A small servo locks a drone's cargo drawer by pushing a sliding bolt. This part joins the servo's horn to the bolt.
- It turns on two upright 4 mm pins, 41 mm apart, with their heads level. At the horn, 2.5 mm of height is left between its face and the pin's head.
- The horn's pin runs on a 10 mm radius through 120 degrees. In the locked position, horn and link stand in line.
- The servo gives 1 N m at most: 100 N at the horn's pin, pushing or pulling. If the bolt jams close to the locked position, the force can rise to about 1 kN.
- It works outdoors under a splash cover, and isn't greased.
- One for each drone, 60 a year.

Push and pull between two pins call for a straight flat bar. With 2.5 mm of height I take 2 mm plate, which leaves 0.5 mm so that the link never binds under the pin heads.

The bar is 10 mm wide with round ends, 51 mm long overall. Beside each 4.1 mm eye 5.9 mm of width is left. If the bolt jams, 1,000 / (5.9 x 2) = 85 MPa acts there, and 1,000 / (4 x 2) = 125 MPa under the pin. Aluminium 7075-T6 carries both.

The outline is laser-cut and the eyes are then reamed, because play in them is lost from the bolt's stroke. Hard anodising gives the dry eyes a wearing surface.

The part in CadQuery (millimetres):

```python
"""Lock link."""

import cadquery as cq

PLATE = 2
LINK_L = 41
PIN_EYE = 4.1
WIDTH = 10

result = (
    cq.Workplane("XY")
    .center(LINK_L / 2, 0)
    .slot2D(LINK_L + WIDTH, WIDTH)
    .pushPoints([(-LINK_L / 2, 0), (LINK_L / 2, 0)])
    .circle(PIN_EYE / 2)
    .extrude(PLATE)
)
```
